- A fixed latch across the channel of a gripper. Two jaws lean on its sides while they swing, then slide over it and are held parallel.
- Datum: the housing's front face, depth measured inward along the pin's axis.
- Front wall: 8 mm bore, to depth 12.75.
- Jaws: between depths 13 and 25. Their notches are 5.03 mm high, and their curved lands need vertical faces 3 mm either side of the axis.
- Rear wall: a level keyway 5.05 mm high, from depth 25.25 to its floor at 30. An M3 screw comes through from behind, its tip at depth 26.7.
- Loads: 809 N downward from each jaw at once; 250 N from each jaw against the sides.
- Inserted from the front, removable, greased; 600 a year.

Sliding under high local pressure calls for a hard skin on a tough core: 16MnCr5, turned, with the blade milled, then case-hardened and ground. The threaded end stays soft.

The blade is 6 x 5 mm. Over its rounded edges the diagonal is 7.6 mm, so it passes the 8 mm bore. As a beam over 13.75 mm, 1,618 x 13.75 / 8 / 25 gives about 111 MPa.

The round head is 7.99 mm in diameter and 11.5 mm long. It ends 1.25 mm inside the front wall, which keeps the R0.76 at the blade's root away from the jaws. The keyway's 0.05 mm of play lets the blade tilt about half a degree, so the jaws' notches, closed over it, level it while the screw is tightened. The screw pulls its end against the keyway's floor, leaving the head flush in front. The M3 thread is 4.3 mm deep, for 3.3 mm of screw.

The blade's long edges are rounded 0.2 mm, because the jaws roll over them, and its end is tapered to find the keyway.

The part in build123d (millimetres):

```python
"""Lock pin. Its blade holds the jaws out while they swing, and parallel while they slide. A slip fit, drawn in by its screw; z = 0 is its front face."""

from math import radians, tan
from build123d import *

SNUG = 0.01
DEPTH = 38
LOCK_D = 8
LOCK_HEAD, LOCK_ROOT, LOCK_LEAD = 11.5, 0.762, 0.4
BLADE_W, BLADE_T, EDGE_R = 6, 5, 0.2  # EDGE_R rounds the blade's long edges
KEY_Y = 11
LOCK_THREAD = 4.3
PITCH = {3: 0.5, 4: 0.7, 5: 0.8}
CORE = {3: 2.5, 4: 3.3, 5: 4.2}  # tap drills
POINT = 0.3  # height of a drill's point over its diameter
UP = (Align.CENTER, Align.CENTER, Align.MIN)


def turned(profile):
    """The solid that a half section (radius, z) sweeps about Z."""
    with BuildPart() as part:
        with BuildSketch(Plane.XZ) as section:
            with BuildLine():
                Polyline(*profile, close=True)
            make_face()
        revolve(section.sketch, Axis.Z)
    return part.part


def tap_drill(m, thread):
    """How deep the core hole of a blind thread is drilled."""
    return thread + 2 * PITCH[m]


def tapped(m, thread, depth=None, lead=0.15):
    """A blind thread from z = 0 down: its major diameter, then the core hole."""
    r, core, depth = m / 2, CORE[m] / 2, depth or tap_drill(m, thread)
    return turned([(0, 0), (r + lead, 0), (r, -lead), (r, -thread), (core, -thread), (core, -depth), (0, -depth - POINT * CORE[m])])


head, length = (LOCK_D - SNUG) / 2, DEPTH / 2 + KEY_Y
with BuildPart() as pin:
    with BuildSketch():
        RectangleRounded(BLADE_W, BLADE_T, EDGE_R)
    extrude(amount=length - LOCK_LEAD / tan(radians(30)))
    with BuildSketch(Plane.XY.offset(length)) as end:
        RectangleRounded(BLADE_W - 2 * LOCK_LEAD, BLADE_T - 2 * LOCK_LEAD, EDGE_R / 3)
    loft([pin.faces().sort_by(Axis.Z)[-1], end.sketch])
    Cylinder(LOCK_D, LOCK_HEAD, align=UP)
    fillet(pin.faces().filter_by(Axis.Z).sort_by(Axis.Z)[1].inner_wires()[0].edges(), LOCK_ROOT)
    add(turned([(0, 0), (head - 0.2, 0), (head, 0.2), (head, length), (0, length)]), mode=Mode.INTERSECT)
    with Locations((0, 0, length)):
        add(tapped(3, LOCK_THREAD), mode=Mode.SUBTRACT)

result = pin.part
```
